- Holds two antennas behind a drone's frame and must survive when they are struck.
- Datum: midway between two posts, on top of the deck; y aft, z up.
- Posts: 5 mm across, 24 mm high, at x = -11.3 and 11.3. A top plate lies on them, cut out between x = -7 and 7 for the video antenna. Deck and top plate both end at about y = 4.
- Video antenna: about 160 mm long and 10 g, on an SMA socket with a 1/4-36 thread. Its axis passes y = 5.5, z = 19.5 and leans 27 degrees aft. The socket's hexagon, 8 mm across flats and 2 mm thick, lies below the panel and must not turn when the antenna is screwed on.
- Control antenna: a 4 mm rod lying crosswise at y = 22, z = 3.3, fitted from below. At its middle is a feed block 7 mm wide and 4.4 mm high, from y = 18 to 24.5. It must stay in place when struck.
- A receiver 11 mm wide and 3.5 mm high reaches back to y = 4. Both antenna leads come in from the front.
- 2,000 a year.

A stiff bracket would pass every blow on the long antenna to the socket, so the seat is moulded in TPU and bends. Sleeves 23.8 mm high slide over the posts, and the top plate holds them down without screws.

The body is a hollow wedge with a roof and rear wall of 2.2 mm and sides of 3.1 mm, open at the front for the receiver and the leads. Its roof slopes at the antenna's 27 degrees, so socket and nut sit square on it in a 6.5 mm hole.

Under the roof a 2 mm pad has a pocket 8.1 mm across flats. It grips four flats of the hexagon and keeps the socket from turning. The pocket is open to the front.

The rod snaps up into a 4 mm channel through a mouth of about 3.2 mm. Since soft lips alone could let go, four slots in the roof take two cable ties 1.8 mm wide. The side walls have 3 degrees of draft for release from the mould.

The part in build123d (millimetres):

```python
"""Tail seat. The solid's z = 0 is the top of the deck, but its y = 0 lies 85.5 mm ahead of the posts: take 85.5 from y to get the brief's.
SMA_Z and DIPOLE_Z are counted from the frame's lowest point, DECK_Z (16.5 mm) below the top of the deck."""

import math
from build123d import *

FLOOR_T = 2.5
ARM_T = 8
STANDOFF_H = 24
M3_HEAD = 3
M3_WASHER = 0.5
BOTTOM_Z = M3_HEAD + M3_WASHER
ARM_Z = BOTTOM_Z + FLOOR_T
ARM_TOP = ARM_Z + ARM_T
DECK_Z = ARM_TOP + FLOOR_T
TAIL_POST = (11.3, 85.5)
DRAFT = 0.6
SLEEVE_D, SLEEVE_BORE, SLEEVE_H = 8, 5.1, STANDOFF_H - 0.2
ANTENNA_LEAN = 27
SMA_Y = 91
SMA_Z = 36
SMA_HOLE = 6.5
SMA_AF = 8
SMA_HEX_T = 2
KEY_PLAY = 0.1
KEY_FRONT = 86.5
KEY_REAR = 6.5
SEAT_HALF, SEAT_WALL, SEAT_FRONT, SEAT_REAR, SEAT_DRAFT = 10.3, 2.2, 85, 113, 3
DIPOLE_Y = 107.5
DIPOLE_Z = 19.8
DIPOLE_D = 4
DIPOLE_MOUTH = 3.2
DIPOLE_TIE_X = 4.7
DIPOLE_TIE_SLOT = (2.2, 1.2)
TIE_T = 0.8


def rounded(corners):
    """A polygon of (x, y, radius) corners."""
    turn = sum(a[0] * b[1] - a[1] * b[0] for a, b in zip(corners, corners[1:] + corners[:1]))
    with BuildSketch() as shape:
        Polygon(*[c[:2] for c in corners[::1 if turn > 0 else -1]], align=None)
        for radius in sorted({c[2] for c in corners} - {0}):
            fillet([v for v in shape.vertices() if any(r == radius and math.dist((x, y), (v.X, v.Y)) < 1e-4 for x, y, r in corners)], radius)
    return shape.sketch


def pair(x, y):
    return [(x, y), (-x, y)]


TAIL_POSTS = pair(*TAIL_POST)


def sleeves(places):
    """The tubes that slide over two standoffs."""
    with BuildPart() as tubes:
        with BuildSketch():
            with Locations(*places):
                Circle(SLEEVE_D / 2)
        extrude(amount=SLEEVE_H, taper=DRAFT)
    return tubes.part


SMA_AXIS = Plane((0, SMA_Y, SMA_Z), x_dir=(1, 0, 0), z_dir=(0, math.sin(math.radians(ANTENNA_LEAN)), math.cos(math.radians(ANTENNA_LEAN))))
SEAT_DECK = Plane((0, SMA_Y, SMA_Z - DECK_Z), x_dir=SMA_AXIS.x_dir, z_dir=SMA_AXIS.z_dir)


def seat_wedge(wall):
    """The tail seat's outside, or with a wall the room inside it, which is open to the front."""
    front = SEAT_FRONT - (4 if wall else 0)
    with BuildPart() as wedge:
        half = SEAT_HALF - wall - (0.9 if wall else 0)
        extrude(rounded([(half, front, 0), (half, SEAT_REAR - wall, 4 - wall), (-half, SEAT_REAR - wall, 4 - wall), (-half, front, 0)]), SLEEVE_H, taper=SEAT_DRAFT)
        split(bisect_by=SEAT_DECK.offset(-wall), keep=Keep.BOTTOM)
    return wedge.part


def dipole_clip():
    with BuildSketch(Plane.YZ) as clip:
        with Locations((DIPOLE_Y, DIPOLE_Z - DECK_Z)):
            Circle(DIPOLE_D / 2)
        add(rounded([(DIPOLE_Y + s * w / 2, z, 0) for s, w, z in ((-1, DIPOLE_D, 0), (1, DIPOLE_D, 0), (1, DIPOLE_MOUTH - 0.4, DIPOLE_Z - DECK_Z), (-1, DIPOLE_MOUTH - 0.4, DIPOLE_Z - DECK_Z))]))
    return clip.sketch


def socket_key():
    """The pad under the roof in which four flats of the SMA socket's hexagon lie; it is open to the front."""
    flats = SMA_AF + KEY_PLAY
    with BuildPart() as pad:
        with BuildSketch(SEAT_DECK.offset(-SEAT_WALL)):
            Rectangle(2 * (SEAT_HALF - SEAT_WALL), 2 * KEY_REAR)
            RegularPolygon(flats / 2, 6, major_radius=False, rotation=30, mode=Mode.SUBTRACT)
            Rectangle(flats, KEY_REAR, align=(Align.CENTER, Align.MAX), mode=Mode.SUBTRACT)
        extrude(amount=-SMA_HEX_T)
        split(bisect_by=Plane.XZ.offset(-KEY_FRONT), keep=Keep.BOTTOM)
    return pad.part


def tie_slots():
    """Through the roof, ahead of the dipole and behind it, for each of its two ties."""
    with BuildPart() as pins:
        with BuildSketch(Plane.XY.offset(DIPOLE_Z - DECK_Z)), Locations((0, DIPOLE_Y)), GridLocations(2 * DIPOLE_TIE_X, DIPOLE_D + TIE_T, 2, 2):
            Rectangle(*DIPOLE_TIE_SLOT)
        extrude(amount=SLEEVE_H)
    return pins.part


with BuildPart() as seat:
    add(seat_wedge(0))
    add(seat_wedge(SEAT_WALL), mode=Mode.SUBTRACT)
    add(socket_key())
    add(tie_slots(), mode=Mode.SUBTRACT)
    add(sleeves(TAIL_POSTS))
    with Locations(*TAIL_POSTS):
        Hole(SLEEVE_BORE / 2)
    with Locations(SEAT_DECK):
        Cylinder(SMA_HOLE / 2, 3 * SEAT_WALL, mode=Mode.SUBTRACT)
    extrude(dipole_clip(), SEAT_HALF + 1, both=True, mode=Mode.SUBTRACT)

result = seat.part
```
